A silicone flap, 1.5 mm thick and 162 mm wide, closes the inlet in a pool robot's debris basket, and something must clamp its rear edge evenly while the inflow lifts it by up to 50° at every start. The flap lies on a narrow rail with three bosses, 6 mm across and cored for 2.9 mm screws, at 0 and ±60 mm from the middle. Its holes there are 5.6 mm, and it begins to bend 7 mm ahead of the screws' line. Wet debris slides over the clamp, and 20,000 a year are needed.

Screws that squeeze soft silicone never stay tight, and they pucker it round each hole. So the bar has a collar at each screw, 5.4 mm across and 1.3 mm high, that passes through the flap and lands on the boss. The screws clamp plastic on plastic, and the flap is pinched by a fixed 0.2 mm of its 1.5.

The bar is 9 mm wide and 160 mm long, nearly the flap's full width, and its front edge lies 4.5 mm ahead of the screws, short of the bend. With screws 60 mm apart, a strip 2 mm thick would bow between them and let the edge slip. A rib 3 mm high along the rear stiffens it, out of the flap's way.

It is ABS, injection moulded, with all collars on one side and the rib on the other, so a plain two-plate mould does it. The ends are rounded, so that leaves slide off.

The part in FreeCAD (millimetres):

```python
"""Flap bar. Its collars reach through the flap, so that the screws clamp plastic on plastic."""

import math
import FreeCAD as App
import Part
from FreeCAD import Vector

CLEAR = {2.2: 2.6, 2.9: 3.4, 3.5: 4.0, 4.2: 4.8}
FLAP_SCREWS = (-60, 0, 60)
COLLAR_D, COLLAR_H = 5.4, 1.3  # of the flap's bar


def tan(degrees):
    return math.tan(math.radians(degrees))


def pad(x, y, length, width, z):
    dx, dy = length / 2, width / 2
    corners = [(x - dx, y - dy), (x + dx, y - dy), (x + dx, y + dy), (x - dx, y + dy)]
    return Part.makePolygon([Vector(cx, cy, z) for cx, cy in corners + corners[:1]])


def prism(x, y, length, width, start, end, draft):
    """An extrusion of the outline from height start to end; it narrows toward end by draft."""
    inset = abs(end - start) * tan(draft)
    base = pad(x, y, length, width, start)
    top = pad(x, y, length - 2 * inset, width - 2 * inset, end)
    return Part.makeLoft([base, top], True, True)


plate = Part.makeBox(9, 160, 2, Vector(-4.5, -80, 0))
plate = plate.makeFillet(3, [e for e in plate.Edges if abs(e.Length - 2) < 1e-6])

rib = prism(-3.7, 0, 1.6, 152, 2, 5, 2)
collars = [Part.makeCylinder(COLLAR_D / 2, COLLAR_H, Vector(0, y, -COLLAR_H)) for y in FLAP_SCREWS]
bar = plate.multiFuse([rib] + collars).removeSplitter()

holes = [Part.makeCylinder(CLEAR[2.9] / 2, 10, Vector(0, y, -4)) for y in FLAP_SCREWS]
bar = bar.cut(Part.makeCompound(holes))

result = bar
Part.show(result)
```
